- Body of a spring balancer on a robot's shoulder. It holds the springs and swings on two pins.
- Datum: middle of the swing axis. The swing axis is y; the rod pulls out along +x.
- Pivots: a needle bearing 40 × 62 × 22 on each side, outer faces at y = ±152. Fixed collars face them at ±152.4.
- Front head: joint plane at x = 236, 302 mm square with rounded corners. Pilot 266 diameter, 6 long. Eight M12 screws on a 302 circle, 12° either side of each diagonal.
- Inside: springs 242 outside; a moving plate 246 in diameter whose back reaches x = −172; a nut 42 over corners and the rod's end, reaching x = −203.
- Rear cover: 170 diameter, four M8 on a 140 circle at 45°.
- Load: 26.8 kN along x, shared by the pivots.
- Clay dust and splashes. 1,500 a year.

A round can with two trunnions and a square flange suits a sand casting round one core. Ductile iron takes the pulsing load and the threads. The 258 mm bore stays as cast, 6 mm clear of the plate and 8 of the springs. With 284 outside, the wall is 13 mm, and 26.8 kN stretches it by only 2.4 MPa. Sound casting sets the wall, not stress.

The rear wall has an 84 mm opening, so the nut and rod end can stand in it behind the cover at x = −206.

Each trunnion tapers to 88 mm, leaving 13 mm of iron round the bearing. The seat ends at y = 130, only 1 mm outside the spring room, so its shoulder is thin at two sides and the bearing must be pressed in gently. Milling covers the joint face, pilot, seats and threads.

The part in FreeCAD (millimetres):

```python
"""Balancer housing."""

import FreeCAD as App
import Part
from FreeCAD import Vector
from math import cos, hypot, radians, sin, tan

FRONT = Vector(1, 0, 0)
BACK = Vector(-1, 0, 0)
LEFT = Vector(0, 1, 0)
RIGHT = Vector(0, -1, 0)
DOWN = Vector(0, 0, -1)
LEAD_IN = 0.8
DRILL_POINT = 140
PITCH = {4: 0.7, 5: 0.8, 6: 1, 8: 1.25, 10: 1.5, 12: 1.75, 16: 2, 20: 2.5, 24: 3}


def facing(at, out):
    """A frame at `at` whose z axis is `out`."""
    x_dir = Vector(0, 1, 0) if out.x else FRONT
    return App.Placement(Vector(*at), App.Rotation(x_dir, out.cross(x_dir), out, "ZXY"))


def polar(r, angle):
    return r * cos(radians(angle)), r * sin(radians(angle))


def spaced(count):
    return [180 / count + 360 * k / count for k in range(count)]


def circle_of(frame, d, angles, z=0):
    return [frame.multVec(Vector(*polar(d / 2, a), z)) for a in angles]


def outline(corners):
    """A closed wire through corners (x, y) or (x, y, radius)."""
    points = [Vector(c[0], c[1], 0) for c in corners]
    bends = []
    for i, corner in enumerate(corners):
        p = points[i]
        if len(corner) < 3 or not corner[2]:
            bends.append([p])
            continue
        r = corner[2]
        a = (points[i - 1] - p).normalize()
        b = (points[(i + 1) % len(points)] - p).normalize()
        half_angle = a.getAngle(b) / 2
        reach = r / tan(half_angle)
        middle = p + (a + b).normalize() * (r / sin(half_angle) - r)
        bends.append([p + a * reach, middle, p + b * reach])
    edges = []
    for i, bend in enumerate(bends):
        edges.append(Part.LineSegment(bends[i - 1][-1], bend[0]).toShape())
        if len(bend) == 3:
            edges.append(Part.Arc(*bend).toShape())
    return Part.Wire(edges)


def turned(profile, frame=App.Placement()):
    """A solid of revolution about the frame's z axis, through (r, z) or (r, z, radius)."""
    face = Part.Face(outline(profile))
    face.rotate(Vector(0, 0, 0), Vector(1, 0, 0), 90)
    solid = face.revolve(Vector(0, 0, 0), Vector(0, 0, 1), 360)
    return solid.transformed(frame.toMatrix())


def boss(at, out, d, length, edge=0):
    """A drafted round boss whose top lies at `at`."""
    return turned([(0, 0), (d / 2, 0, edge), (d / 2 + length * tan(radians(2)), -length), (0, -length)], facing(at, out))


def bored(at, out, *steps):
    """The room of a bore, with a lead-in at each step; steps are (diameter, depth) from the mouth."""
    profile, top = [(0, 0)], 0
    for d, depth in steps:
        profile += [(d / 2 + LEAD_IN, -top), (d / 2, -top - LEAD_IN), (d / 2, -depth)]
        top = depth
    return turned(profile + [(0, -top)], facing(at, out))


def tapped(places, out, size, depth):
    """The room of like tapped holes that open toward `out`, each with a drill point."""
    pitch = PITCH[size]
    drill = round(size - pitch, 1)
    bottom = depth + 2 * pitch
    point = drill / 2 / tan(radians(DRILL_POINT / 2))
    profile = [(0, 0), (size / 2, 0), (size / 2, -depth), (drill / 2, -depth), (drill / 2, -bottom), (0, -bottom - point)]
    return [turned(profile, facing(at, out)) for at in places]


NA4908 = (40, 62, 22)
TRUNNION = 152
ALONG_X = facing((0, 0, 0), FRONT)
CAN_AXIS = ALONG_X * App.Placement(Vector(0, 0, 0), App.Rotation(Vector(0, 0, 1), -90))
CAN_D = 284
CAN_BORE = 258
CAN_REAR = -206
CAN_FACE = 236
HEAD_W = 302
HEAD_R = 92
HEAD_FIXINGS = [a + s * 12 for a in spaced(4) for s in (-1, 1)]
CAN_BACK = facing((CAN_REAR, 0, 0), BACK)
CAN_FEET = [(x, y, -CAN_D / 2 - 2) for x in (-62, 182) for y in (-92, 92)]
REAR_COVER_CIRCLE = 140
CAN_CUTS = [
    bored((CAN_FACE, 0, 0), FRONT, (CAN_BORE + 8, 8)),
    *tapped(circle_of(ALONG_X, 302, HEAD_FIXINGS, CAN_FACE), FRONT, 12, 24),
    *tapped(circle_of(CAN_BACK, REAR_COVER_CIRCLE, spaced(4)), BACK, 8, 22),
    *[bored((0, TRUNNION * out.y, 0), out, (NA4908[1], NA4908[2]), (54, 32)) for out in (LEFT, RIGHT)],
]


def head_outline(half=HEAD_W / 2, r=HEAD_R):
    return [(-half, 0), (5 - half, -half, r), (half - 5, -half, r), (half, 0), (half - 5, half, r), (5 - half, half, r)]


def edges_on_can(shape, x_min, x_max):
    """Edges that lie on the can's outer cylinder between two stations along x."""
    return [e for e in shape.Edges
            if all(x_min < v.X < x_max and abs(hypot(v.Y, v.Z) - CAN_D / 2) < 0.02 for v in e.Vertexes)]


def edges_round_foot(shape, at, d):
    """Edges where the drafted side of a foot meets the casting."""
    x, y, z = at
    return [e for e in shape.Edges
            if all(v.Z > z + 10 and abs(hypot(v.X - x, v.Y - y) - d / 2 - (v.Z - z) * tan(radians(2))) < 0.02
                   for v in e.Vertexes)]


def balancer_housing_casting():
    r = CAN_D / 2
    body = turned([(0, CAN_REAR), (88, CAN_REAR), (r - 13, CAN_REAR + 7, 14), (r, CAN_REAR + 42, 40), (r, CAN_FACE - 1), (0, CAN_FACE - 1)], CAN_AXIS)
    sections = [(CAN_FACE - 46, head_outline(r - 14, r - 30)), (CAN_FACE - 28, head_outline()), (CAN_FACE, head_outline())]
    head = Part.makeLoft([outline(corners).transformed(facing((x, 0, 0), FRONT).toMatrix()) for x, corners in sections], True, True)
    casting = body.fuse(head)
    casting = casting.makeFillet(12, edges_on_can(casting, CAN_FACE - 46, CAN_FACE - 28))

    casting = casting.fuse([turned([(0, 100), (62, 100), (44, TRUNNION), (0, TRUNNION)], facing((0, 0, 0), out)) for out in (LEFT, RIGHT)])
    casting = casting.makeFillet(10, edges_on_can(casting, -62, 62))

    casting = casting.fuse([boss(at, DOWN, 28, 90, 6) for at in CAN_FEET])
    return casting.makeFillet(5, [e for at in CAN_FEET for e in edges_round_foot(casting, at, 28)])


def balancer_room():
    return turned([(0, CAN_REAR - 10), (42, CAN_REAR - 10), (42, CAN_REAR + 18), (95, CAN_REAR + 18), (CAN_BORE / 2, CAN_REAR + 27, 8), (CAN_BORE / 2, CAN_FACE + 10), (0, CAN_FACE + 10)], CAN_AXIS)


can = balancer_housing_casting()
can = can.cut(balancer_room())
can = can.cut(CAN_CUTS)

result = can
Part.show(result)
```
